End cover of an air cylinder: it closes the tube, guides the rod and carries the mount. Datum: tube end face z=0, z outward, port side +y; mm.
- Tube bore 32, lead-in 1.
- Mounting face z=27.5, register 30 d11.
- Four clamp screws on a 32.5 square: 10.6 heads seated at z=21.5, 7.8 bodies.
- G1/8 port at x=5.5, y=23.5, z=14.5.
- Rod 12, pressed bush 12x14x12, lip seal 12x20x8; end before z=46.7.
- A 16 plunger reaches z=24 through a floating seal, 16x22x5.2, that shuts at z=0.5. Trapped air leaves past a needle.
- Needle: thread M5x0.5, O-ring bore 7, flange 7.9, seat 2 wide and 14.5 below the port side, snap ring for bore 8.
- Gasket: 30 bore, 29.2 inner bead at z=-5.2 to -3.6, backed at z=-6.5.
- Switches pass at x=±18 to ±23.
- 10 bar, proof 15. 40,000 yearly.

At 40,000 a year a die pays, so the cover is cast in A380 and machined only where it fits something. The block is 47 mm square with 1 degree of draft. Flutes on three sides thin the metal, and two of them let the switches past. Pockets thin the port side, which is cast 0.8 mm proud and milled flat.

The 31.92 mm spigot and the 14 mm bush seat are turned in one chucking, so the rod runs true to the tube. The pocket is 17.6 mm wide, only 0.8 mm clear of the plunger all round, so its rim backs the floating seal.

A 1.5 mm bypass leads trapped air to the needle, whose 2 mm seat opens into the pocket. The screw heads seat above the port. Only 8.2 mm holes pass its thread, leaving 1.8 mm of metal. The needle bore comes within 1.4 mm of the pocket, so each casting needs a leak test.

The model, in CadQuery:

```python
"""Cover."""

from math import radians, tan
import cadquery as cq

bore = 32
edge, lead_slope = 0.3, tan(radians(30))  # broken edges, and the slope of the lead-ins that seals pass
drill_slope, carbide_slope = tan(radians(31)), tan(radians(20))  # height of a 118 and a 140 degree drill point for each mm of radius
screw_square = 32.5
cover_w, cover_l, cover_r, draft_angle = 47, 27.5, 7, 1
port_face, port_stock = cover_w / 2, 0.8  # the port side is cast proud and milled flat
flute_w, boss_r = 19.5, 5.5
hub_d, flute_r, flute_draft = 32, 1.1, 1.2
core_rib, core_top, core_draft, core_corner, core_r = 2, 21.3, 2.2, 1.25, 0.6  # cast pockets that thin the port side
core_w, core_beside, core_over = 8.75, 14, 5.5  # from the mounting face: their width, and depths beside and over the port
under_w, under_start, core_under = 10, 33.3, 7  # from the barrel face, outside the spigot
register_d, register_l = 29.87, 4.5  # ISO 15552 register, 30 d11
undercut_d, undercut_l = 29.4, 1.5  # at its root, so that a sharp-edged flange seats
step_d, step_l, nose_d, nose_l, nose_edge = 28.5, 8.5, 27, 19, 0.8
step_root, step_groove = nose_d - 0.8, 1
nose_end = cover_l + nose_l
seat_d, seat_z, clear_d = 11, 21.5, 8.2  # cover screw's seat; only its slim sleeve passes the port
spigot_d, spigot_land, spigot_l, neck_d = bore - 0.08, 3, 6.5, 30  # 0.05 of play in the anodised bore
bead_root, bead_groove, bead_h = 29.2, 2.2, 0.4  # buffer gasket's groove
mouth_d, mouth_l, cushion_d, cushion_groove = 20.4, 1.2, 22.6, 5.8  # cushion seal's groove
cushion_wall = mouth_l + cushion_groove - spigot_l
pocket_d, pocket_z = 17.6, 25  # close round the piston's boss, so that the wall backs the cushion seal
bush_d = 14
bush_l = 12
rod_clear = 12.6
gland_d, gland_z, gland_l, gland_mouth = 20, 38.5, 6.5, 16.2  # rod seal's groove, whose outer wall backs its heel
mouth_lead = 0.5  # lead-in at both seals' mouths
port_x, port_z = 5.5, cover_l - 13
port_d = 9.73
port_tap_l, port_core, port_core_l, passage_d, passage_l = 11, 8.8, 12.5, 5.5, 21
needle_x, needle_z, recess_d, recess_mouth = -6, 7.5, 8, 8.5
recess_l, needle_bore, needle_bore_l, needle_mouth = 4.2, 7, 8, 7.4
retainer_d = 8.8
retainer_land, retainer_groove = 1, 0.9  # the metal over the needle's snap ring groove, and its width; it is cut square
needle_thread, needle_pitch, needle_tap_l, needle_core_l = 5, 0.5, 13.2, 14
needle_core = needle_thread - needle_pitch
orifice_d, orifice_l = 2, 19
bypass_x, bypass_y, bypass_d, bypass_l = -5, 10.4, 1.5, 12.8  # its length counts from the spigot's end
inlet_d, inlet_l = 3, 7.5  # its inlet, a notch in the rim of the cushion seal's groove
bead_back = -spigot_land - bead_groove


def turned(*corners, plane="XZ", origin=(0, 0, 0)):
    """A section of (diameter, height) corners, revolved about the plane's upright axis."""
    return (
        cq.Workplane(plane, origin=origin)
        .polyline([(d / 2, h) for d, h in corners])
        .close()
        .revolve(360, (0, 0, 0), (0, 1, 0))
    )


def cast_pocket(x, width, start, reach, depth, corner, angle):
    """The drafted room of a pocket or flute from the diameter start out to y = reach, with its mouth at z = 0 and its floor at z = depth."""
    mouth = (
        cq.Sketch()
        .push([(x, reach / 2)])
        .rect(width, reach)
        .reset()
        .circle(start / 2, mode="s")
        .reset()
        .vertices()
        .fillet(corner)
    )
    return cq.Workplane("XY").placeSketch(mouth).extrude(depth, taper=angle)


def port_side_pocket(side, width, start, depth):
    pocket = cast_pocket(side * (core_rib + width) / 2, width, start, core_top, depth, core_corner, core_draft)
    return pocket.faces(">Z").edges().fillet(core_r)


def is_boss_edge(e):
    """Whether an edge is an upright one between a flute and the outside."""
    x, y = abs(e.Center().x), abs(e.Center().y)
    return e.BoundingBox().zlen > cover_l - 1 and max(x, y) > cover_w / 2 - 1 and min(x, y) < flute_w / 2


def cover_block():
    """The fluted block as the die forms it."""
    outline = cq.Sketch().rect(cover_w, cover_w + port_stock).vertices().fillet(cover_r)
    block = (
        cq.Workplane("XY", origin=(0, port_stock / 2, 0))
        .placeSketch(outline)
        .extrude(cover_l, taper=draft_angle)
    )
    flute = (
        cast_pocket(0, flute_w, hub_d, cover_w, cover_l + 3, flute_r, flute_draft)
        .mirror("XY")
        .translate((0, 0, cover_l + 1))
    )
    for angle in (90, 180, 270):
        block = block.cut(flute.rotate((0, 0, 0), (0, 0, 1), angle))
    block = block.edges().filter(is_boss_edge).fillet(boss_r)
    for side, depth in ((-1, core_beside), (1, core_over)):
        pocket = port_side_pocket(side, core_w, hub_d, depth)
        block = block.cut(pocket.mirror("XY").translate((0, 0, cover_l)))
    return block.cut(port_side_pocket(1, under_w, under_start, core_under))


nose_profile = [(nose_d - 2 * nose_edge, nose_end), (nose_d, nose_end - nose_edge),
                (nose_d, cover_l + step_l + step_groove), (step_root, cover_l + step_l + step_groove),
                (step_root, cover_l + step_l), (step_d, cover_l + step_l), (register_d, cover_l + register_l),
                (register_d, cover_l + undercut_l), (undercut_d, cover_l + undercut_l), (undercut_d, cover_l)]
spigot_profile = [(neck_d - 2 * bead_h, -spigot_l), (neck_d, bead_h - spigot_l), (neck_d, bead_back),
                  (bead_root, bead_back), (bead_root, -spigot_land), (spigot_d, -spigot_land), (spigot_d, 0)]
# cushion pocket and bush seat, with a seal groove at each end
bore_profile = [(mouth_d + 2 * mouth_lead * lead_slope, -spigot_l), (mouth_d, mouth_lead - spigot_l),
                (mouth_d, mouth_l - spigot_l), (cushion_d, mouth_l - spigot_l), (cushion_d, cushion_wall),
                (pocket_d, cushion_wall), (pocket_d, pocket_z), (bush_d + 2 * edge, pocket_z), (bush_d, pocket_z + 2 * edge),
                (bush_d, pocket_z + bush_l), (rod_clear, pocket_z + bush_l), (rod_clear, gland_z),
                (gland_d, gland_z), (gland_d, gland_z + gland_l), (gland_mouth, gland_z + gland_l),
                (gland_mouth, nose_end - mouth_lead), (gland_mouth + 2 * mouth_lead * lead_slope, nose_end)]
port_profile = [(port_d, 0), (port_d, -port_tap_l), (port_core, -port_tap_l), (port_core, -port_core_l),
                (passage_d, -port_core_l - (port_core - passage_d) / 2 * drill_slope), (passage_d, -passage_l)]
needle_profile = [(recess_mouth, 0), (recess_d, (recess_d - recess_mouth) / 2 / lead_slope),
                  (recess_d, -retainer_land), (retainer_d, -retainer_land),
                  (retainer_d, -retainer_land - retainer_groove), (recess_d, -retainer_land - retainer_groove),
                  (recess_d, -recess_l), (needle_mouth, -recess_l),
                  (needle_bore, -recess_l + (needle_bore - needle_mouth) / 2 / lead_slope), (needle_bore, -needle_bore_l),
                  (needle_thread, -needle_bore_l), (needle_thread, -needle_tap_l),
                  (needle_core, -needle_tap_l), (needle_core, -needle_core_l),
                  (orifice_d, -needle_core_l - (needle_core - orifice_d) / 2 * carbide_slope), (orifice_d, -orifice_l)]
bypass_profile = [(inlet_d, 0), (inlet_d, inlet_l), (bypass_d, inlet_l), (bypass_d, bypass_l)]

milled = cq.Workplane("XZ", origin=(0, port_face, 0)).rect(2 * cover_w, 2 * cover_w).extrude(-2 * port_stock)
cover = (
    cover_block()
    .cut(milled)
    .union(turned((0, nose_end), *nose_profile, (0, cover_l)))
    .union(turned((0, -spigot_l), *spigot_profile, (0, 0)))
    .cut(turned((0, -spigot_l), *bore_profile, (0, nose_end)))
)
cover = (
    cover.copyWorkplane(cq.Workplane("XY", origin=(0, 0, cover_l)))
    .rarray(screw_square, screw_square, 2, 2)
    .cboreHole(clear_d, seat_d, cover_l - seat_z)
)
# port, and its passage into the pocket
cover = cover.cut(
    turned((0, 0), *port_profile, (0, -passage_l - passage_d / 2 * drill_slope),
           plane="XY", origin=(port_x, port_face, port_z))
)
# needle bore, whose seat opens into the pocket, and the bypass that feeds it from the barrel
cover = cover.cut(
    turned((0, 0), *needle_profile, (0, -orifice_l - orifice_d / 2 * drill_slope),
           plane="XY", origin=(needle_x, port_face, needle_z))
)
cover = cover.cut(
    turned((0, 0), *bypass_profile, (0, bypass_l + bypass_d / 2 * drill_slope),
           origin=(bypass_x, bypass_y, -spigot_l))
)

result = cover
```
